When a robot finger bends at the knuckle, its tip joint should bend with it, without a motor of its own. A connecting piece from palm to fingertip does that.

- Pins: 2 mm steel at both ends, parallel. With the finger straight, and measured from the knuckle axis (x to the back of the hand, z up), they lie at (-5.5, 3.6) in the palm and (2.5, -39.5) in the tip.
- At the tip it works in a slot 2 mm wide.
- On its way it passes the 3 mm knuckle pin at (0, 0) and a channel about 9 mm across inside the finger.
- Force: about 70 N of push while gripping, 110 N at peak.
- Hands sweat and get wiped, so no rust.
- Quantity: 400 a year.

A flat strip does the job, and laser cutting gives outline and holes in one pass with no tooling. I take 1.5 mm stainless 304, which leaves 0.25 mm on each side in the 2 mm slot.

The holes are 43.8 mm apart and 2.2 mm wide, free on 2 mm pins. Round eyes of 5.2 mm leave 1.5 mm of metal about them. Between the eyes the strip narrows to 2.8 mm, so that it clears the knuckle pin by about 1.8 mm when the finger is straight and has room to swing in the channel.

Gripping pushes on the link, so buckling decides and not strength. Sideways, I = 2.8 × 1.5³ / 12 = 0.79 mm⁴, which gives a buckling load near 780 N, seven times the peak. Plain stress is 110 / 4.2 = 26 MPa.

The model, in build123d:

```python
"""Finger link."""

import math
from build123d import *

def polar(radius, angle):
    return radius * math.cos(math.radians(angle)), radius * math.sin(math.radians(angle))


LINK_ROOT = (-5.5, 3.6)
LINK_TIP = (2.5, -39.5)
X, Y, Z = Vector(1, 0, 0), Vector(0, 1, 0), Vector(0, 0, 1)
STANDING = (Align.CENTER, Align.CENTER, Align.MIN)
CUT = Mode.SUBTRACT


def on(axis, level, spots, centre=(0, 0)):
    """Points of a pattern, on the plane square to an axis."""
    flat = [(u + centre[0], v + centre[1]) for u, v in spots]
    return [Vector({"x": (level, u, v), "y": (u, level, v), "z": (u, v, level)}[axis]) for u, v in flat]


def facing(at, way):
    return Plane(origin=at, z_dir=way).location


def wire_of(corners):
    """Corners, each a point or the three points of an arc, joined by straight lines."""
    edges = []
    for corner, following in zip(corners, corners[1:] + corners[:1]):
        if len(corner) == 3:
            edges.append(Edge.make_three_point_arc(*corner))
        if (following[0] - corner[-1]).length > 1e-6:
            edges.append(Edge.make_line(corner[-1], following[0]))
    return Wire(edges)


def belt(circles):
    """The outline that runs anticlockwise round circles (u, v, radius); a negative radius is a hollow."""
    normals, corners = [], []
    for a, b in zip(circles, circles[1:] + circles[:1]):
        angle = math.atan2(b[1] - a[1], b[0] - a[0]) - math.acos((a[2] - b[2]) / math.dist(a[:2], b[:2]))
        normals.append(math.degrees(angle))
    for k, (u, v, radius) in enumerate(circles):
        sweep = (normals[k] - normals[k - 1]) % 360 - (360 if radius < 0 else 0)
        corners.append([Vector(u, v) + Vector(*polar(radius, normals[k - 1] + sweep * f)) for f in ((0, 0.5, 1) if radius else (0,))])
    return wire_of(corners)


def slab(axis, wire, start, end, mode=Mode.ADD):
    """Sketches an outline square to an axis and extrudes it from one level to another."""
    low, high = sorted((start, end))
    plane, way = {"x": (Plane.YZ.offset(low), X), "y": (Plane.XZ.offset(-low), Y), "z": (Plane.XY.offset(low), Z)}[axis]
    with BuildSketch(plane) as sketch:
        add(Face(wire))
    extrude(sketch.sketch, amount=high - low, dir=way, mode=mode)


def bosses(spots, way, d, length, mode=Mode.ADD):
    with Locations(*[facing(spot, way) for spot in spots]):
        Cylinder(d / 2, length, align=STANDING, mode=mode)


def holes(spots, way, d, depth):
    bosses(spots, way, d, depth, CUT)


with BuildPart() as part:
    slab("y", belt([(*LINK_ROOT, 1.4), (*LINK_TIP, 1.4)]), -0.75, 0.75)
    bosses(on("y", -0.75, [LINK_ROOT, LINK_TIP]), Y, 5.2, 1.5)
    holes(on("y", -0.75, [LINK_ROOT, LINK_TIP]), Y, 2.2, 1.5)

result = part.part
```
